We need 200,000 domed cages a year for a toy with two moving birds. Children must see in, but no opening may be wider than 12.5 mm.

Measure from the centre of the deck's top face. The deck has a radius of 53 mm, is 1.8 mm thick and has four slots, 90° apart, 8.5 mm long, from radius 49.6 to 51.65. Under the slots there is room out to radius 52.7 and down to 6.4 mm below the deck's top face. Behind each slot, ribs at radius 50.4 stop anything from bending inward once the toy is closed. The birds swing within a radius of 46 mm and reach up to 65 mm.

On top, at 105 mm, sits a cap with an inside radius of 18.6 mm. Two opposite clips, midway between deck slots, reach down through the cage: 5 mm wide, 1.2 mm thick, outer face at radius 16.2, barbs of 0.8 mm facing outward that catch 2.2 mm below the cap's seat.

The cap pulls up with 10 N when the toy is carried. The toy weighs 222 g and may fall 850 mm. Stay within 120 mm across.

Bars, dome and fastenings in one ABS moulding save a joint on every toy. The core forms the inside, four slides the outside of bars and rings, and the cavity the dome.

Four equal slides need a bar count that divides by four. Twenty bars would leave 13.6 mm between them, so there are 24, with 11 mm at the widest. The bars are 2.2 mm wide at the deck and 2.8 mm from the top ring up. Each is a rounded rhombus: the bar farthest from a slide's middle stands 37.5° off its pull, and the outer flanks lie at 38.5°, so the slide comes free.

Three rings tie the bars together. The crown is a flat plate 2 mm thick, slotted for the cap's clips. A low ring on it centres the cap with 0.15 mm of play and takes side load off the clips.

Four tabs, 8 mm wide, carry outward barbs of 0.8 mm under the deck. Even if one tab took all 10 N, its stress would be about 7 MPa.

The model, in CadQuery:

```python
"""Cage. Heights count from a level 33 mm below the deck's top face."""

import math
import cadquery as cq

WALL = 1.8  # thickness of the deck
DRAFT = 1.0
LEAD = 0.35  # lead-in of the ring that centres the cap
SNAP_PLAY = 0.2  # under a barb, so that it catches on every moulding
LEAN = math.tan(math.radians(DRAFT))
DECK_Z = 33
DECK_UNDER = DECK_Z - WALL
BARS, CAGE_TURN, CAP_TURN = 24, 50, 5
BAR_LAND, BAR_W = 0.12, (2.2, 2.8)  # wide at the deck and from the top ring up
BAR_OUT, BAR_IN = (38.5, 0.3), (35, 0.33)  # flank angle, and crest radius over width, of the outer and inner side
CAGE_R, CAGE_TAPER = 50.5, 0.7  # the bars' widest line at the deck
RINGS = [(34.7, 53.4), (55, 53.3), (107, 53)]  # height, outer radius
RING_H = 3.4
DOME_R = 29.7
CROWN_R, CROWN_Z, CROWN_T = 22, 138, 2
TABS, TAB_W, TAB_T, TAB_BARB, TAB_L = 4, 8, 1.1, 0.8, 6
SPIGOT_PLAY, SPIGOT_T, SPIGOT_H = 0.15, 1.1, 1.8  # ring on the crown that centres the cap
SPRUE_D = 4  # its stub is cut level with the ring, under the cap
CAP_R = 20
CAP_WALL = 1.4
CLIP_W = 5
CLIP_R = 16.2
CLIP_SLOT = 2.6


def spin(profile):
    """Revolves a profile of (radius, z) about the upright axis."""
    return cq.Workplane("XZ").polyline(profile).close().revolve(360, (0, 0), (0, 1))


def boss(d, z_tip, z_root, draft=DRAFT):
    """A drafted upright boss, d across at its tip."""
    root = d / 2 + abs(z_root - z_tip) * math.tan(math.radians(draft))
    return spin([(0, z_tip), (d / 2, z_tip), (root, z_root), (0, z_root)])


def around(part, count, start=0):
    """Copies of a part, evenly turned about the upright axis."""
    shape = part.val()
    return cq.Workplane("XY").polarArray(0, start, 360, count).eachpoint(lambda loc: shape.moved(loc))


def cage_r(z):
    """Radius of the bars' widest line, on which the mould parts."""
    return CAGE_R - (z - DECK_Z) * math.tan(math.radians(CAGE_TAPER))


def ring_inside(z):
    """Lower and upper edge of a ring's inner face, which leans more than the bars."""
    low, top = z - RING_H / 2, z + RING_H / 2
    return (cage_r(low), low), (cage_r(top) - RING_H * LEAN, top)


def crest(width, flank, ratio):
    """Reach of a crest's arc, and the (x, y) where it meets the flank."""
    a, r = math.radians(flank), ratio * width
    centre = width / 2 / math.tan(a) - r / math.sin(a)
    return centre + r, centre + r * math.sin(a), r * math.cos(a)


def bar_section(width, z):
    """A rounded rhombus, so that four slides clear it."""
    out, out_x, out_y = crest(width, *BAR_OUT)
    inward, in_x, in_y = crest(width, *BAR_IN)
    c, s = math.cos(math.radians(CAGE_TAPER)), math.sin(math.radians(CAGE_TAPER))
    return (
        cq.Workplane(cq.Plane((cage_r(z), 0, z), (c, 0, s), (-s, 0, c)))
        .moveTo(out_x, -out_y)
        .threePointArc((out, 0), (out_x, out_y))
        .lineTo(0, width / 2)
        .lineTo(-BAR_LAND, width / 2)
        .lineTo(-BAR_LAND - in_x, in_y)
        .threePointArc((-BAR_LAND - inward, 0), (-BAR_LAND - in_x, -in_y))
        .lineTo(-BAR_LAND, -width / 2)
        .lineTo(0, -width / 2)
        .close()
    )


def make_bar():
    foot, top = bar_section(BAR_W[0], DECK_Z + 0.5), bar_section(BAR_W[1], RINGS[-1][0])
    upright = cq.Solid.makeLoft([foot.val(), top.val()], True)
    dome = top.revolve(90 - CAGE_TAPER, (-DOME_R, 0), (-DOME_R, -1))
    return dome.union(cq.Workplane(obj=upright))


cage = boss(2 * CROWN_R, CROWN_Z, CROWN_Z - CROWN_T, draft=5)
for z, r in RINGS:
    under, over = (r - 0.7, z - RING_H / 2 + 0.2 * (z > RINGS[0][0])), (r - 0.7, z + RING_H / 2 - 0.3)
    ring = (
        cq.Workplane("XZ")
        .polyline([under, *ring_inside(z), over])
        .threePointArc((r, z), under)
        .close()
        .revolve(360, (0, 0), (0, 1))
    )
    cage = cage.union(ring)
cage = cage.union(around(make_bar(), BARS, 180 / BARS))

# tabs that snap under the deck
tip, catch, back = DECK_Z - TAB_L, DECK_UNDER - SNAP_PLAY, CAGE_R + TAB_T
tab = spin([
    (CAGE_R, DECK_Z),
    (back, DECK_Z),
    (back, catch),
    (back + TAB_BARB, catch),
    (back + TAB_BARB, catch - 0.6),
    (back - 0.1, tip),
    (cage_r(tip), tip),
])
sides = (
    cq.Workplane("XY")
    .polyline([
        (CAGE_R - 1, -TAB_W / 2),
        (CAGE_R + 3, 0.2 - TAB_W / 2),
        (CAGE_R + 3, TAB_W / 2 - 0.2),
        (CAGE_R - 1, TAB_W / 2),
    ])
    .close()
    .extrude(DECK_Z + 1)
)
cage = cage.union(around(tab.intersect(sides), TABS))

# spigot, and slots for the clips of the cap
r, top = CAP_R - CAP_WALL - SPIGOT_PLAY, CROWN_Z + SPIGOT_H
spigot = spin([(r - SPIGOT_T, CROWN_Z), (r, CROWN_Z), (r - 0.05, top - LEAD), (r - LEAD, top), (r - SPIGOT_T + 0.05, top)])
cage = cage.union(spigot).union(boss(SPRUE_D, top, CROWN_Z, draft=2))
slot = (
    cq.Workplane("XY", origin=(0, CLIP_R + 0.05 - CLIP_SLOT / 2, CROWN_Z - CROWN_T))
    .rect(CLIP_W + 0.6, CLIP_SLOT)
    .extrude(CROWN_T, taper=-DRAFT)
)
cage = cage.cut(around(slot, 2, CAP_TURN - CAGE_TURN))

result = cage
```
